- Free-running wheel of a pool-floor robot; a water jet pushes the robot, so the wheel carries no drive. 80,000 a year.
- Datum: the wheel's back face, on its axis. The axis runs 62.5 mm above the pool floor, in an arch that leaves a radius of 66 mm free.
- It takes a plastic bush from behind: 16 mm across at the back, tapering 0.6° per side, seated to 22.5 mm. The bush's 21 mm flange stays outside. On two wheels the bush is pressed in; on the other two the wheel turns on it.
- A 24 mm washer and a 13 mm axle head turn in front of the bush, up to 28.3 mm.
- A 26 mm snap cap covers them. Its underside rests at 31 mm, and its bead grips under an edge at 28.6 mm.
- Load: 60 N on land, about 2 N under water, at some 43 rpm.
- Chlorinated water and sand. The robot barely sinks, so weight down here helps.

The wheel should sink and stand chlorine, so I mould it in PVC, which is denser than water. Walls are 4.4 mm, more than 60 N needs; the extra is useful weight low down.

One wheel serves both kinds of bush, because the bore is the same and the bush sets the fit. The back is hollow, with five ribs from hub to rim. Five closed scoops shape the face between the spokes, so the wall stays fairly even.

The tread is 125 mm across and crowned. It rolls on a narrow rib round its middle, with 18 shallow chevron ribs beside it. The hub rises to 32.5 mm to house washer and axle head. Five short lips in its cup hold the cap, and a window behind each lets the core form its underside. The bore keeps the 0.6° taper, so it leaves the core without slides.

The part in build123d (millimetres):

```python
"""Wheel."""

import math
from functools import cache
from build123d import *

WHEEL_D = 125
WHEEL_W = 29
DRAFT = math.tan(math.radians(1))
SLIM_DRAFT = math.tan(math.radians(0.6))  # on ribs and in bores
SIDES = (1, -1)
TREAD_RIBS, TREAD_DEPTH, CHEVRON, SPOKES, WHEEL_WALL = 18, 0.9, 4.5, 5, 4.4  # CHEVRON: degrees from its point to its ends
RIM_R, SCOOP_START, SCOOP_SLOPE = 58.5, 19, 22
BANK_AT, BANK_TURN, BANK_SLOPE = 44, -14, 27  # where each scoop rises again to the rim
BANK_RIB = (4, 7, 5)  # a rib along each bank: from and to, and its height over the valley
HUB_R, HUB_TOP, CAP_R, CUP_FLOOR = 17, 32.5, 13, 22.5
CAP_LIP_R, CAP_LIP_Z, CAP_T = 12.5, 28.6, 2
HUB_BORE = 16


def block(x0, x1, y0, y1, z0, z1, draft=0.0):
    """A box whose sides lean in by draft from z0 to z1."""
    lean = draft * abs(z1 - z0)
    (x0, x1), (y0, y1) = sorted((x0, x1)), sorted((y0, y1))
    return Solid.make_loft([Wire.make_polygon([(x0 + d, y0 + d, z), (x1 - d, y0 + d, z), (x1 - d, y1 - d, z), (x0 + d, y1 - d, z)])
                            for z, d in ((z0, 0), (z1, lean))], ruled=True)


def post(x, y, z0, z1, d, draft=SLIM_DRAFT):
    """A round post or core pin of diameter d at z0, narrowing toward z1."""
    plane = Plane((x, y, z0), z_dir=(0, 0, z1 - z0))
    return Solid.make_cone(d / 2, d / 2 - draft * abs(z1 - z0), abs(z1 - z0), plane) if draft else Solid.make_cylinder(d / 2, abs(z1 - z0), plane)


def turned(points):
    """A section (r, z), revolved about z."""
    return Solid.revolve(Face(Plane.XZ * Wire.make_polygon(points)), 360, Axis.Z)


def spoke_scoops(wall):
    """The five hollows between the spokes: each falls from the hub along a steep wall, and rises again toward the rim."""
    end = math.radians(360 / SPOKES - 4)
    start, far = Vector(SCOOP_START, 0), Vector(RIM_R * math.cos(end), -RIM_R * math.sin(end))
    turn, face = math.degrees(math.atan2(far.X - start.X, -far.Y)), WHEEL_W - 0.6 - 1.1 * wall
    valley = face - (BANK_AT - SCOOP_START) * math.tan(math.radians(SCOOP_SLOPE))
    ramp = Pos(SCOOP_START, 0, face) * Rot(0, 0, turn) * Rot(0, SCOOP_SLOPE, 0) * block(-12, 70, -70, 20, 0, 40)
    bank = Pos(BANK_AT, 0, valley) * Rot(0, 0, BANK_TURN) * Rot(0, -BANK_SLOPE, 0) * block(-60, 40, -80, 30, 0, 60)
    scoop = ramp & bank & block(10, 80, -70, wall + 0.4, WHEEL_W + 4, 2, 2 * DRAFT) & post(0, 0, WHEEL_W + 4, 2, 2 * (RIM_R + wall + 0.2), DRAFT)
    if not wall:
        scoop = scoop.fillet(1.5, [edge for edge in scoop.edges() if edge.bounding_box().min.Z < face - 2])
        scoop -= Pos(BANK_AT, 0, valley) * Rot(0, 0, BANK_TURN) * block(*BANK_RIB[:2], -80, 30, -1, BANK_RIB[2], 5 * DRAFT)
    return round_wheel(scoop)


def round_wheel(shape, turn=0):
    return [Rot(0, 0, turn + 360 / SPOKES * i) * shape for i in range(SPOKES)]


def hub_bore(z):
    return HUB_BORE / 2 - SLIM_DRAFT * z


def bush_seat():
    r = hub_bore(0)
    return turned([(0, -1), (r + 0.4, -1), (r + 0.4, 0), (hub_bore(0.4), 0.4), (hub_bore(CUP_FLOOR), CUP_FLOOR), (0, CUP_FLOOR)])


@cache
def wheel_hollow():
    rim = WHEEL_D / 2 - TREAD_DEPTH - WHEEL_WALL
    window = turned([(CAP_LIP_R - 1, CUP_FLOOR - 4), (CAP_R + 0.4, CUP_FLOOR - 4), (CAP_R + 0.2, CAP_LIP_Z), (CAP_LIP_R - 0.8, CAP_LIP_Z)])
    with BuildPart() as hollow:
        add(turned([(0, -1), (rim + 0.2, -1), (rim - 0.2, WHEEL_W - 1 - WHEEL_WALL), (HUB_R - 0.6, WHEEL_W + 0.4 - WHEEL_WALL), (HUB_R - 0.8, CUP_FLOOR - 2.8), (0, CUP_FLOOR - 2.8)]))
        add(spoke_scoops(WHEEL_WALL), mode=Mode.SUBTRACT)
        add(Rot(0, 0, -25) * turned([(0, 0), (HUB_BORE / 2 + 2.9, 0), (HUB_BORE / 2 + 3.15, CUP_FLOOR), (0, CUP_FLOOR)]), mode=Mode.SUBTRACT)
        add(round_wheel(block(7, RIM_R + 1, -1.6, 1.6, WHEEL_W, 2, SLIM_DRAFT), -25), mode=Mode.SUBTRACT)  # ribs
        add(round_wheel(post(50, 0, WHEEL_W, 3, 10.4) - post(50, 0, 2, WHEEL_W, 6.8), -45), mode=Mode.SUBTRACT)  # round pockets
        add(bush_seat())
        add(round_wheel(window & block(5, 20, -2.7, 2.7, 10, 35, SLIM_DRAFT), 11))  # under the lips that hold the cap
    return hollow.part


r, middle = WHEEL_D / 2, WHEEL_W / 2
def drum(r):
    return turned([(0, 0), (r - 0.8, 0), (r - 0.3, 0.6), (r, middle), (r - 0.3, WHEEL_W - 1.6), (r - 0.8, WHEEL_W - 1), (HUB_R, WHEEL_W + 0.5), (0, WHEEL_W + 0.5)])
def chevron(way):
    section = Wire.make_polygon([(r - 1.6, -2.2), (r + 0.2, -0.25), (r + 0.2, 0.25), (r - 1.6, 2.2)])
    return Solid.make_loft([Pos(0, 0, z) * Rot(0, 0, lean * way * CHEVRON / 2) * section for z, lean in ((0.6, 1), (middle, -1), (WHEEL_W - 1.6, 1))], ruled=True) & drum(r - 0.05)
chevrons = [chevron(way) for way in SIDES]
lip = turned([(CAP_LIP_R, CAP_LIP_Z), (CAP_R + 1, CAP_LIP_Z), (CAP_R + 1, HUB_TOP - CAP_T + 0.5), (CAP_LIP_R + 0.2, HUB_TOP - CAP_T + 0.5)])
with BuildPart() as wheel:
    add(drum(r - TREAD_DEPTH))
    add(turned([(r - 2, middle - 0.8), (r, middle - 0.6), (r, middle + 0.6), (r - 2, middle + 0.8)]))  # the rib that it rolls on
    add([Rot(0, 0, 360 / TREAD_RIBS * i) * chevrons[i % 2] for i in range(TREAD_RIBS)])
    add(spoke_scoops(0), mode=Mode.SUBTRACT)
    add(turned([(0, WHEEL_W - 2), (HUB_R + 0.3, WHEEL_W - 2), (HUB_R, HUB_TOP - 1.5), (HUB_R - 1.5, HUB_TOP), (0, HUB_TOP)]))
    add(post(0, 0, HUB_TOP + 1, CUP_FLOOR, 2 * CAP_R + 0.6), mode=Mode.SUBTRACT)
    add(round_wheel(lip & block(5, 20, -2.3, 2.3, 20, 35), 11))
    add(wheel_hollow(), mode=Mode.SUBTRACT)

result = wheel.part
```
